A floor robot is started by touching a window in its roof, and this piece closes that window. The opening is 26 x 18 mm with corners of 6 mm, in an ABS roof 2 mm thick, and the outside must be flush. Taking the roof's underside as datum, a circuit board lies 19.4 mm below; on it, under the window's centre, stands a coil spring 8 mm across and 23 mm long when free, which senses the finger through the piece and must be pressed lightly against it, finding its place unseen as the roof is lowered. Lamps on the board must show through, and 200,000 are needed a year.

The piece must pass light but not current, and take pushes from fingers, so I mould it in translucent polycarbonate. The raised part is 25.8 x 17.8 mm, which leaves 0.1 mm a side in the opening, and stands 2 mm high to end flush. A flange 3 mm wider than the opening all round and 1.2 mm thick lies under the roof. A finger can't pull the cap out, and there is room for glue and for a gate that nobody sees. A push, though, drives the flange away from the roof, and the glue alone holds it. The joint covers some 260 mm², so a hard push of 50 N loads it with 0.2 N/mm² on average, and a few times that at the edge if the finger lands off centre. A glue made for both plastics bears that, if it is laid all round.

I hollow it from below to a top of 1.6 mm, which keeps the finger near the spring. The spring's seat is then 19.8 mm above the board, so the spring is pressed together by 3.2 mm. Since nobody can guide it by hand, a ring round the seat opens from 9.6 to 11.2 mm and leads the 8 mm coil in.

The model, in CadQuery:

```python
"""Touch cap, outside up and centred on the window. Heights count from the floor: the roof's underside is at z = 68."""

import cadquery as cq

WALL = 2
THIN = 1.6  # the cap's top, and the inset of the hollow from the window's edge
RIB = 1.2
HEIGHT = 70
ROOF = HEIGHT - WALL
KEY = (26, 18)
SPRING_D = 8


def grown(size, by):
    return size[0] + 2 * by, size[1] + 2 * by


def block(size, z0, z1, radius, draft=0):
    """A rounded rectangular pad or pocket of that size at z0, narrowing toward z1 above it."""
    plan = cq.Sketch().rect(*size).vertices().fillet(radius)
    return cq.Workplane("XY", origin=(0, 0, z0)).placeSketch(plan).extrude(z1 - z0, taper=draft)


key = block(grown(KEY, -0.1), ROOF, HEIGHT, radius=5.9, draft=2)
flange = block(grown(KEY, 3), ROOF - RIB, ROOF, radius=9)
hollow = block(grown(KEY, -THIN), ROOF - RIB, HEIGHT - THIN, radius=6 - THIN, draft=2)

# a funnel leads the spring to its seat
funnel = (
    cq.Workplane("XZ")
    .polyline([
        (SPRING_D / 2 + 0.8, HEIGHT - THIN),
        (SPRING_D / 2 + 1.6, ROOF - RIB),
        (SPRING_D / 2 + 2, ROOF - RIB),
        (SPRING_D / 2 + 2.1, HEIGHT - THIN),
    ])
    .close()
    .revolve(360, (0, 0, 0), (0, 1, 0))
)

result = key.union(flange).cut(hollow).union(funnel)
```
